Job: connect an air cylinder to the sliding jaw of a carton clamp. There are two jaws, so 240 a year.

The jaw is carried by a flat aluminium plate, 12 mm thick and 80 mm wide in the direction of travel. Take the middle of its top face as datum. The cylinder's rod lies above it, parallel to the travel, with its axis 51.5 mm up. The rod is 20 mm in diameter and ends 10 mm short of the middle, with an M10 thread 20 mm deep in its end. It pushes with 1,550 N and pulls with 1,400 N, several hundred times an hour. The underside of the plate must stay flush, and whatever you add travels with the arm's load, so keep it light.

The rod pushes 51.5 mm above the plate, so the lug is a short cantilever: 1,550 N x 51.5 mm = 80 N m at its foot. A block 50 mm wide and 20 mm thick has a section modulus of 3,333 mm³, which makes 24 MPa. That is low enough for 6061-T6 under repeated load, at a third of steel's weight.

I mill it from plate. The rod's end meets one face, and an M10 screw through an 11 mm hole pulls it tight. The hole's slack also takes up small errors between cylinder and jaw.

Two M6 threads in the foot, 32 mm apart and 14 mm deep, take screws from below, with heads sunk in the plate. Tipping over its 10 mm half-thickness, the lug pulls each with about 4 kN, so they must be properly tightened. The upper corners are rounded to 14 mm.

The model, in CadQuery:

```python
"""Push lug. The middle of the plate's top face is at (285, 0, -268); x runs along the travel, away from the cylinder, and z runs up."""

import math
import cadquery as cq

SIDES = (1, -1)  # left (+y) and right
PITCH = {3: 0.5, 4: 0.7, 5: 0.8, 6: 1, 8: 1.25, 10: 1.5, 12: 1.75, 16: 2}
TAP_DRILL = {3: 2.5, 4: 3.3, 5: 4.2, 6: 5, 8: 6.8, 10: 8.5, 12: 10.2, 16: 14}
CLEAR = {3: 3.4, 4: 4.5, 5: 5.5, 6: 6.6, 8: 9, 10: 11, 12: 13.5, 16: 17.5}
DRILL_POINT = 140
RAIL_20 = dict(w=20, h=17.5, pitch=60, m=5, sunk=8.5, high=30, wide=44, long=92, holes=(50, 32))  # profile rail of size 20, long narrow block
FLANGE_Z = -126
GRIP_PLATE = (260, 210, 12)
CROSS = 40
BEAM = 60
CROSS_Z = FLANGE_Z - GRIP_PLATE[2]
BEAM_Z = CROSS_Z - CROSS
SLIDE_Z = BEAM_Z - BEAM
SADDLE_Z = SLIDE_Z - RAIL_20["high"]
PADDLE_X = 237
PADDLE_T = 8
SADDLE_W = 80
PADDLE_OUT = PADDLE_X + PADDLE_T
SADDLE_X = PADDLE_OUT + SADDLE_W / 2


def tap(point, m, depth):
    """Blind threads, drilled four pitches deeper."""
    r = TAP_DRILL[m] / 2
    drilled = depth + math.ceil(4 * PITCH[m])
    tip = drilled + r / math.tan(math.radians(DRILL_POINT / 2))
    return (
        cq.Workplane("XZ", origin=point)
        .polyline([(0, 0), (m / 2, 0), (m / 2, depth), (r, depth), (r, drilled), (0, tip)])
        .close()
        .revolve(360, (0, 0), (0, 1))
    )


PUSH_Z, PUSH_T = BEAM_Z - 38.5, 20

part = (
    cq.Workplane("XY", origin=(SADDLE_X, 0, SADDLE_Z))
    .box(PUSH_T, 50, PUSH_Z + 16 - SADDLE_Z, centered=(True, True, False))
    .edges("|X and >Z")
    .fillet(14)
)
part = part.cut(
    cq.Workplane("YZ", origin=(SADDLE_X, 0, PUSH_Z)).circle(CLEAR[10] / 2).extrude(PUSH_T, both=True)
)
for s in SIDES:
    part = part.cut(tap((SADDLE_X, s * 16, SADDLE_Z), 6, 14))

result = part
```
